A mower's petrol tank has a screw-in fuel tap at each end of its floor. The floor is only 1.5 mm mild steel, too thin for a thread, so each tap needs a seat of its own. 600 are needed a year.

From the tap's axis and the floor's underside:

- the floor has a 15 mm hole on the axis;
- the tap has an M14 × 1.5 thread, 12 mm long, and seals on a face 20 mm across; it screws in from below;
- its pick-up, 11 mm across, passes up into the tank;
- the edge of a sheet cover lies 13 mm from the axis on one side.

The joint must stay petrol-tight under engine vibration, and the tap must be replaceable.

The seat has to weld to thin mild steel and hold a thread, so it is a short ring of S235, turned from bar and welded under the floor.

It is 22 mm across. This gives the tap's 20 mm face a full seat on a flat end 21 mm across, covers the floor's 15 mm hole by 3.5 mm all round, and passes the cover's edge by 2 mm. A 4 mm wall remains outside the thread.

The weld needs those 2 mm: a tight fillet on the 1.5 mm floor has legs of about 1.5 mm, so it clears the cover by 0.5 mm. A ring 24 mm across would leave only 1 mm, and its weld would foul the cover by 0.5 mm.

The ring is 14 mm long. The tap's thread fills 12 mm, so the 2 mm next to the weld carries none. The M14 × 1.5 thread is tapped after welding, because the heat would distort a finished one. The outer edge of the sealing end is broken by 0.5 mm.

CAD program (build123d, mm):

```python
"""Tap boss, drawn upside down: z runs along the tap's axis, down from the floor's underside."""

import math
from build123d import *

def runs(circles):
    """The straights of a band laid anticlockwise round (x, y, r): start, end and heading. r < 0 is hollow, r = 0 a corner."""
    circles, out = [(*c, 0)[:3] for c in circles], []
    for (x0, y0, r0), (x1, y1, r1) in zip(circles, circles[1:] + circles[:1]):
        a = math.atan2(y1 - y0, x1 - x0) + math.asin((r0 - r1) / math.hypot(x1 - x0, y1 - y0))
        out.append(((x0 + r0 * math.sin(a), y0 - r0 * math.cos(a)), (x1 + r1 * math.sin(a), y1 - r1 * math.cos(a)), a))
    return out


def wrap(*circles):
    """The face inside such a band."""
    straights, edges = runs(circles), []
    for (start, end, a), (following, _, _) in zip(straights, straights[1:] + straights[:1]):
        edges.append(Edge.make_line(start, end))
        if math.dist(end, following) > 1e-6:
            edges.append(Edge.make_tangent_arc(end, (math.cos(a), math.sin(a)), following))
    return Face(Wire(edges))


def chamfered(profile):
    """Corners (r, z), with each (r, z, chamfer) broken."""
    out = []
    for k, p in enumerate(profile):
        for q in (profile[k - 1], profile[(k + 1) % len(profile)]) if len(p) > 2 else (None,):
            f = p[2] / math.dist(p[:2], q[:2]) if q else 0
            out.append((p[0] + (q[0] - p[0]) * f, p[1] + (q[1] - p[1]) * f) if q else p)
    return out


def half_section(profile):
    return Plane.XZ * wrap(*chamfered(profile))


TAP_BOSS_L = 14
TAP_BOSS_PROFILE = [(7, 0), (11, 0), (11, TAP_BOSS_L, 0.5), (7, TAP_BOSS_L)]  # it leaves 2 for the weld beside the cover's edge
profile = TAP_BOSS_PROFILE

with BuildPart() as piece:
    revolve(half_section(profile), Axis.Z)

result = piece.part
```
